- Holds the left nose pad of a pair of eyeglasses behind the nose bridge, and lets the optician move the pad by bending.
- Datum: middle of the pad's neck; x across it, y up along it, z away from the nose.
- Pad: neck 1.4 mm wide, 2.4 mm long and 1.1 mm high, between a flat platform of 3.7 x 4.7 mm and a head of 3.3 x 4.3 mm, 1.1 mm thick. It snaps in along y, from above, and must not spin.
- Bridge: a blind hole, 1.05 mm diameter and 0.8 mm deep, with its mouth at (-9.0, 12.3, 4.6) and its axis coming out along (0.59, 0.08, -0.80).
- Load: half the weight of 15 g glasses, about 0.07 N, and the optician's pliers.
- Sweat; no nickel.
- 20,000 a year.

A single 1 mm titanium wire fits both the hole and the 1.1 mm neck, with 0.1 mm of play that lets the pad rock. In grade 2 it yields at 275 x 0.098/15 = 1.8 N on the pad: more than twenty times its share of the weight, yet easy to bend with pliers.

The lower end curls into an eye, 1.5 mm wide inside and open at the top. Its straight flanks keep the oblong neck from spinning. The wire then closes to a 1.2 mm throat, which the neck springs open, and flares out in a tail that guides the neck in. Grade 2 takes a slight set at the first snap; I estimate that 0.1 mm of catch remains. Snap the pad in with pliers that back up the eye: the throat takes 275 x 0.098/3.4 = 8 N sideways before it even yields, so with friction of 0.3 on both flanks the push is 5 N or more, and the arm alone would bend at 275 x 0.098/10 = 2.7 N.

Above the eye the wire stays in the eye's plane up to about y = 4.6, clear of the pad's head as it slides in. Then it turns up to the bridge and enters the hole straight, where it is welded. Every bend has the same 1.25 mm centreline radius, so one wire former makes them all.

The part in OpenSCAD (millimetres):

```openscad
/* Left pad arm. */

$fn = 96;

LEFT = 1;
LENS_W = 47;
LENS_GAP = 18;
LENS_T = 2;
LENS_R = 130;
TILT = 8;
WRAP = 6.5;
EDGE_DEPTH = pow(LENS_W, 2) / 8 / LENS_R + LENS_T / 2;  // the middle of the edge lies so far behind the front of the lens
LENS_X = (LENS_GAP + LENS_W * cos(WRAP)) / 2 + EDGE_DEPTH * sin(WRAP);
LENS_Z = 13.2;
ARM_SEAT = 0.8;
BRIDGE_SEAT = [12.8, 7.6];
BRIDGE_T = 1.5;
BOW_X = 8;
BOW_ANGLE = 14;
PAD_CENTRE = [9.3, 8.1, 9.3];
PAD_SPLAY = 49;
PAD_SLOPE = 6;
PAD_LEAN = 8;
NECK_D = 1.4;
WIRE_D = 1;
PAD_PLAY = 0.1;  // the play lets the pad rock onto the nose
WIRE_R = (NECK_D + PAD_PLAY + WIRE_D) / 2;  // of all bends
EYE_THROAT = NECK_D - 0.2;  // springs open as the neck is snapped through
EYE_CLOSE = acos((EYE_THROAT + WIRE_D) / 2 / WIRE_R);
EYE_STRAIGHT = 1;
TAIL_ANGLE = 60;
TAIL_L = 0.9;
ARM_KNEE = [-2.7, 7.2, 1.2];  // from the middle of the eye
ARM_ELBOW = 2.2;
ARM_SHIN = [-2, 4.6, 0];  // so far the wire stays in the plane of the eye, clear of the stud's way in
ARM_ROOT = 3;  // up the bridge's slope from its heel
ARM_STUB = 2;  // straight off its back

function pos(x, y, z) = [
    [1, 0, 0, x],
    [0, 1, 0, y],
    [0, 0, 1, z],
    [0, 0, 0, 1]
];

function rot_x(angle) = [
    [1, 0, 0, 0],
    [0, cos(angle), -sin(angle), 0],
    [0, sin(angle), cos(angle), 0],
    [0, 0, 0, 1]
];

function rot_z(angle) = [
    [cos(angle), -sin(angle), 0, 0],
    [sin(angle), cos(angle), 0, 0],
    [0, 0, 1, 0],
    [0, 0, 0, 1]
];

function origin_of(m) = [m[0][3], m[1][3], m[2][3]];

function unit(v) = v / norm(v);

function polar(r, angle) = [r * cos(angle), r * sin(angle), 0];

function lens_at(side) = pos(side * LENS_X, 0, LENS_Z) * rot_x(TILT) * rot_z(side * WRAP);

SPHERE = origin_of(lens_at(LEFT) * pos(0, LENS_R, 0));  // centre of the left lens's curve

function yaw(x) = asin((x - SPHERE[0]) / LENS_R);

// A place on the front of a lens, with y pointing into it.
function seat_at(side, x, rise) =
    let (pitch = TILT - asin(rise / LENS_R))
    pos(side * SPHERE[0], SPHERE[1], SPHERE[2]) * rot_x(pitch) * rot_z(side * yaw(x)) * pos(0, -LENS_R, 0);

// Takes places on the frame to places about the middle of a pad's eye.
function to_pad(side) =
    rot_z(-side * PAD_LEAN)
    * rot_x(PAD_SLOPE - 90)
    * rot_z(-side * PAD_SPLAY)
    * pos(-side * PAD_CENTRE[0], -PAD_CENTRE[1], -PAD_CENTRE[2]);

SEAT_YAW = yaw(BRIDGE_SEAT[0]);
BRIDGE_AT = seat_at(LEFT, BRIDGE_SEAT[0], BRIDGE_SEAT[1]) * rot_z(-SEAT_YAW) * pos(-BRIDGE_SEAT[0], 0, 0);
HEEL = [BOW_X, (BOW_X - BRIDGE_SEAT[0]) * tan(SEAT_YAW) - BRIDGE_T / 2, 0];

// On the back of the bridge, with z pointing out of it.
function arm_root_at(side) =
    BRIDGE_AT
    * pos(side * HEEL[0], HEEL[1], 0)
    * rot_z(side * BOW_ANGLE)
    * pos(-side * ARM_ROOT, BRIDGE_T / 2, 0)
    * rot_x(-90);

// The wire's line is a list of [point, direction].

// Rounds the corner b on the way from a to c.
function fillet(a, b, c, r) =
    let (
        u = unit(b - a),
        v = unit(c - b),
        turn = acos(u * v),
        inward = unit(v - (u * v) * u),
        start = b - r * tan(turn / 2) * u,
        steps = ceil(turn * $fn / 360)
    )
    [
        for (i = [0:steps])
            let (s = turn * i / steps)
            [start + r * (sin(s) * u + (1 - cos(s)) * inward), cos(s) * u + sin(s) * inward]
    ];

// A bend in the plane of the eye; first = 1 leaves out its starting point.
function bend(centre, from, to, first = 0) =
    let (steps = ceil(abs(to - from) * $fn / 360))
    [
        for (i = [first:steps])
            let (a = from + (to - from) * i / steps)
            [centre + polar(WIRE_R, a), polar(sign(to - from), a + 90)]
    ];

// From the seat in the bridge to the tail, about the middle of the eye
root = [for (z = [-ARM_SEAT, ARM_STUB]) origin_of(to_pad(LEFT) * arm_root_at(LEFT) * pos(0, 0, z))];
corners = [
    root[0],
    root[1],
    ARM_KNEE,
    ARM_SHIN,
    [-WIRE_R, ARM_ELBOW, 0],
    [-WIRE_R, -EYE_STRAIGHT / 2, 0]
];
shank = [
    [root[0], unit(root[1] - root[0])],
    for (i = [1:len(corners) - 2])
        each fillet(corners[i - 1], corners[i], corners[i + 1], WIRE_R)
];

eye_top = [0, EYE_STRAIGHT / 2, 0];
flare_centre = eye_top + polar(2 * WIRE_R, EYE_CLOSE);
flare_end = 180 + EYE_CLOSE - TAIL_ANGLE;
tail_dir = polar(1, flare_end - 90);
eye = concat(
    bend(-eye_top, 180, 360),
    bend(eye_top, 0, EYE_CLOSE),
    bend(flare_centre, 180 + EYE_CLOSE, flare_end, first = 1),
    [[flare_centre + polar(WIRE_R, flare_end) + TAIL_L * tail_dir, tail_dir]]
);
line = concat(shank, eye);

// Sweeps a circle along a line, without twist.
module wire(line, d) {
    sides = $fn;
    last = len(line) - 1;
    normals = [
        for (
            i = 0, n = unit(cross(line[0][1], [0, 0, 1]));
            i <= last;
            i = i + 1, n = i <= last ? unit(n - (n * line[i][1]) * line[i][1]) : n
        ) n
    ];
    points = [
        for (i = [0:last], j = [0:sides - 1])
            let (a = 360 * j / sides, n = normals[i])
            line[i][0] + d / 2 * (cos(a) * n + sin(a) * cross(line[i][1], n))
    ];
    skin = [
        for (i = [0:last - 1], j = [0:sides - 1])
            let (
                a = i * sides + j,
                b = i * sides + (j + 1) % sides
            )
            each [[a, a + sides, b + sides], [a, b + sides, b]]
    ];
    ends = [
        [for (j = [0:sides - 1]) j],
        [for (j = [0:sides - 1]) last * sides + sides - 1 - j]
    ];
    polyhedron(points = points, faces = concat(skin, ends), convexity = 6);
}

wire(line, WIRE_D);
```
